In a valve actuator, a worm wheel turns this upright part, which drives the valve below and a position counter above. Heights start at the worm's axis.

- Worm wheel: 25 mm bore, hub 28 mm long, centred on height 0. It gives 50 N m, about 100 N m when stalled, at 10 rpm.
- Valve: a 22 mm square to ISO 5211, entering from below up to −41.5. The shoulder under it lies at −62.5 and mustn't be touched.
- Lower bearing: 40 × 68 × 15 mm, from −50 to −35, already in the housing when this part comes in from above.
- Seal: for a 38 mm shaft, 7 mm wide, from −60 to −53. It keeps flood water out.
- Upper bearing: 20 × 42 × 12 mm, from 30.7 up.
- Counter: a 6 mm spindle, 12 mm long, enters the top end at height 44 and must turn with it.
- 2,000 a year.

Assembly from above sets the order of diameters. The 38 mm seal track passes through the 40 mm bearing, and a 46 mm shoulder then rests on that bearing. Above it the shaft steps down to 25 mm for the wheel and 20 mm for the upper bearing, so both go on from the top.

The foot holds a 22 mm square socket, 25 mm deep. It ends at −61, 1.5 mm above the valve's shoulder. The square's corners leave only (38 − 31.1) / 2 = 3.4 mm of wall under the seal. I therefore use 42CrMo4, which is strong and can be hardened where the seal's lip runs. A 31.5 mm groove at the socket's end lets the chips from its corners break off.

An 8 mm key drives the shaft. At 100 N m it presses on its seat with 8,000 / (17 × 3.3) = 143 MPa. The 21 mm left under it sees a shear of 16 × 100,000 / (π × 21³) = 55 MPa. A circlip groove above the hub keeps the wheel down, and the counter's spindle is pressed into a 6 mm hole.

The model, in FreeCAD:

```python
"""Output shaft."""

import FreeCAD as App
import Part
from FreeCAD import Vector

SQUARE = 22
WHEEL_HUB = 28
OUTPUT_FOOT = -61
OUTPUT_SEAT = -50
OUTPUT_SEAL = (38, 62, 7)
WHEEL_BORE = 25
DECK_Z = 43
B6008 = (40, 68, 15)
B6004 = (20, 42, 12)
TIGHT = 0.01
SPINDLE_D = 6


def turned(outside):
    """A round piece from its outside, listed upward."""
    profile = [(0, outside[0][1])] + outside + [(0, outside[-1][1])]
    points = [Vector(r, 0, z) for r, z in profile]
    section = Part.Face(Part.makePolygon(points + points[:1]))
    return section.revolve(Vector(0, 0, 0), Vector(0, 0, 1), 360)


def keyseat(radius, z, key):
    """DIN 6885 seat in a shaft along Z, open to +X."""
    width, _, length, depth, _ = key
    x, r, h = radius - depth, width / 2, (length - width) / 2
    a, b = Vector(x, -r, z - h), Vector(x, r, z - h)
    c, d = Vector(x, r, z + h), Vector(x, -r, z + h)
    seat = Part.Wire([
        Part.Arc(a, Vector(x, 0, z - h - r), b).toShape(),
        Part.LineSegment(b, c).toShape(),
        Part.Arc(c, Vector(x, 0, z + h + r), d).toShape(),
        Part.LineSegment(d, a).toShape(),
    ])
    return Part.Face(seat).extrude(Vector(depth + 1, 0, 0))


WHEEL_KEY = (8, 7, 25, 4, 3.3)
WHEEL_CLIP = (23.9, WHEEL_HUB / 2, 1.3)
OUTPUT_TOP, UPPER_SEAT, SPINDLE_FOOT = DECK_Z + 1, DECK_Z - B6004[2] - 0.3, 12
LOWER_R, UPPER_R, TRACK_R = (B6008[0] + TIGHT) / 2, (B6004[0] + TIGHT) / 2, OUTPUT_SEAL[0] / 2
OUTPUT_OUT = [(TRACK_R - 1, OUTPUT_FOOT), (TRACK_R, OUTPUT_FOOT + 2), (TRACK_R, OUTPUT_SEAT - 2), (LOWER_R, OUTPUT_SEAT),
              (LOWER_R, OUTPUT_SEAT + B6008[2]), (23, OUTPUT_SEAT + B6008[2]),
              (23, OUTPUT_SEAT + B6008[2] + 6), (18, OUTPUT_SEAT + B6008[2] + 11), (18, -WHEEL_HUB / 2), (WHEEL_BORE / 2, -WHEEL_HUB / 2),
              (WHEEL_BORE / 2, UPPER_SEAT - 0.5), (WHEEL_BORE / 2 - 0.5, UPPER_SEAT), (UPPER_R, UPPER_SEAT), (UPPER_R, OUTPUT_TOP - 0.5), (UPPER_R - 0.5, OUTPUT_TOP)]
SOCKET_L = 25
SOCKET_RELIEF = (31.5, OUTPUT_FOOT + SOCKET_L, 4.15)  # the corners' chips break into it


def ring(bore, outside, height, z):
    base = Vector(0, 0, z)
    return Part.makeCylinder(outside / 2, height, base).cut(Part.makeCylinder(bore / 2, height, base))


shaft = turned(OUTPUT_OUT)
shaft = shaft.cut(Part.makeCylinder((SQUARE + 1) / 2, SOCKET_L + 5, Vector(0, 0, OUTPUT_FOOT)))
shaft = shaft.cut(Part.makeCylinder(SOCKET_RELIEF[0] / 2, SOCKET_RELIEF[2], Vector(0, 0, SOCKET_RELIEF[1])))
shaft = shaft.cut(Part.makeBox(SQUARE, SQUARE, SOCKET_L, Vector(-SQUARE / 2, -SQUARE / 2, OUTPUT_FOOT)))  # ISO 5211 square
shaft = shaft.cut(Part.makeCylinder(SPINDLE_D / 2, SPINDLE_FOOT + 1, Vector(0, 0, OUTPUT_TOP - SPINDLE_FOOT - 1)))
shaft = shaft.cut(ring(WHEEL_CLIP[0], 30, WHEEL_CLIP[2], WHEEL_CLIP[1]))
shaft = shaft.cut(keyseat(WHEEL_BORE / 2, 0, WHEEL_KEY))

result = shaft.removeSplitter()
Part.show(result)
```
